We weld hulls three at a time at most, and I don't want a jig. Give me one small locator that serves every place below, measured from the face where it goes in:

- through a 4 mm side plate into a 12 mm plate behind it;
- through a 12 mm lifting lug into the 4 mm side plate;
- through a 3 mm floor into a 10 mm bar, with open space above the bar;
- through the 4 mm side plate alone, where it stands inside as a peg. An equipment shelf with a 5 mm flange, under 15 kg and with its centre of gravity about 90 mm in from the plate, hangs on two of these while it is bolted.

All holes can be drilled to suit. The outer end must be closed gas-tight and ground flush. The plates are weldable steel. A vehicle takes 24, so 72 a year.

The thickest pair of plates is 4 + 12 = 16 mm, so one 16 mm length serves everywhere. In the lug and the side-and-pad pairs it ends flush. In the floor it stands 3 mm above the bar, where there is room. As a shelf peg it reaches 12 mm inside, which leaves 7 mm beyond the 5 mm flange.

I make it 9 mm in diameter. The shelf's 150 N acts about 90 mm from the plate, so left to itself it tips with 150 × 90 = 13,500 N mm, or 6,750 N mm on each peg. Over a section modulus of π × 9³ / 32 = 72 mm³ that is 94 MPa, against a yield of 235. The pegs bear it, but they are smooth and a tipping flange can work off them, so the shelf's inner edge must be held up until its bolts are in. Held so, the two pegs carry under 150 N between them and are hardly loaded, and the size is for handling and for a sound plug weld. S235 bar welds well and needs no hardening, because each joint is put together only once or seldom.

The inner end tapers to 6 mm over the last 1.5 mm, so a plate or a heavy shelf finds it. The outer end is plain, for welding and grinding. It is turned and parted off in one holding.

The model, in OpenSCAD:

```openscad
// Locating pin.

$fn = 96;

SIDE_T = 4;
PAD_T = 12;
PIN_D = 9;
PIN_L = SIDE_T + PAD_T;

PIN_OUTSIDE = [[PIN_D - 3, PIN_L], [PIN_D, PIN_L - 1.5], [PIN_D, 0]];

// The half section of a round piece about z, from its corners as [diameter, z].
module half_section(steps) {
    polygon([for (s = steps) [s[0] / 2, s[1]]]);
}

module pin() {
    rotate_extrude()
        half_section(concat([[0, PIN_L]], PIN_OUTSIDE, [[0, 0]]));
}

pin();
```
